- Steadies the lower ends of a hand mixer's two spindles against the side load of the beaters.
- Datum: midway between the spindles, level with their lower ends; z up.
- Spindles: acetal, Ø11.2 mm at the end, widening by 0.1 mm in diameter over 5 mm; axes at y ±18 mm; about 760 rpm in opposite senses.
- Beaters pass up into the spindles and measure 8.2 mm over their wings.
- Housing collar round them: inside 54 mm long (y) and 22 mm wide at the middle, its sides closing in by 2° toward ends with 9.5 mm corners. Its floor is 2.9 mm below the datum at the middle and 2.1 mm at the ends.
- Load: a jammed beater pushes a spindle sideways with up to 210 N.
- Splashes from below; no regular greasing.
- 150,000 a year.

The load has to pass from a turning spindle into the collar's walls, so the part is a plate that fills the collar, with a sleeve for each spindle. It is moulded in PBT, which runs well on acetal and hardly swells in the wet.

Each sleeve is 5 mm high with an 11.5 mm bore, 0.15 mm clear of the spindle all round. The spindle fills 4.7 mm of it, so at 210 N the pressure is 210 / (11.2 × 4.7) = 4.0 MPa. That is light for a jammed spindle, which stands still. In mixing the spindle rubs at π × 11.2 mm × 760 / 60 s = 0.45 m/s, and there a dry sleeve of plain PBT lasts only up to about 0.1 MPa·m/s, or 0.1 / 0.45 × 11.2 × 4.7 = 12 N. The side load in ordinary mixing isn't known yet and must be measured against that. The sleeve's wall is about 1.6 mm, like the plate.

The plate follows the collar's outline with 0.15 mm of room, so it can't turn and needs no fastening. That room rules out PA6, which swells by about 0.7% in room air and 2% when soaked: the 53.7 mm plate would grow by 0.4 to 1.1 mm in a collar with 0.3 mm to spare, and jam. Soaked, it would also carry the sleeves 18 × 2% = 0.36 mm outward, onto the spindles. PBT swells by less than 0.2%, so the plate grows by 0.1 mm at most and the sleeves move by less than 0.04 mm. The plate lies 0.3 mm below the spindles' ends and just clears the sloping floor. Holes of 9.4 mm let the beaters' wings through but are smaller than the spindles, so the plate also shields their ends from splashes.

CAD program (CadQuery, mm):

```python
"""Spindle guide. It lies in the collar and takes the beaters' side load off the spindles.

The origin is midway between the spindles, 42 mm above their lower ends; z is up.
Moulded in PBT: PA6 would swell and jam in the collar.
"""

import cadquery as cq

WALL = 2
COLLAR_L = 58
COLLAR_W = 26
BEATER_Y = 18
SPINDLE_TIP_D = 11.2
SPINDLE_END = -42
MOUTH_D = 9.4


def collar_plan(inset):
    """The +y half of the collar round the beaters."""
    length = COLLAR_L / 2 - inset
    return (
        cq.Sketch()
        .push([(0, length / 2)])
        .trapezoid(COLLAR_W - 2 * inset, length, 88)
        .reset()
        .vertices(">Y")
        .fillet(11.5 - inset)
    )


r, floor = SPINDLE_TIP_D / 2 + 0.15, SPINDLE_END - 0.3
spindles = cq.Workplane("XY", origin=(0, 0, floor)).pushPoints([(0, y) for y in (-BEATER_Y, BEATER_Y)])

guide = (
    cq.Workplane("XY", origin=(0, 0, floor))
    .placeSketch(collar_plan(WALL + 0.15))
    .extrude(-1.6)
    .mirror("XZ", union=True)
    .union(spindles.eachpoint(cq.Solid.makeCone(r + 1.7, r + 1.6, 5), True))
    .cut(spindles.eachpoint(cq.Solid.makeCone(r, r + 0.06, 5), True))
    .cut(spindles.circle(MOUTH_D / 2).extrude(-2))
)

result = guide
```
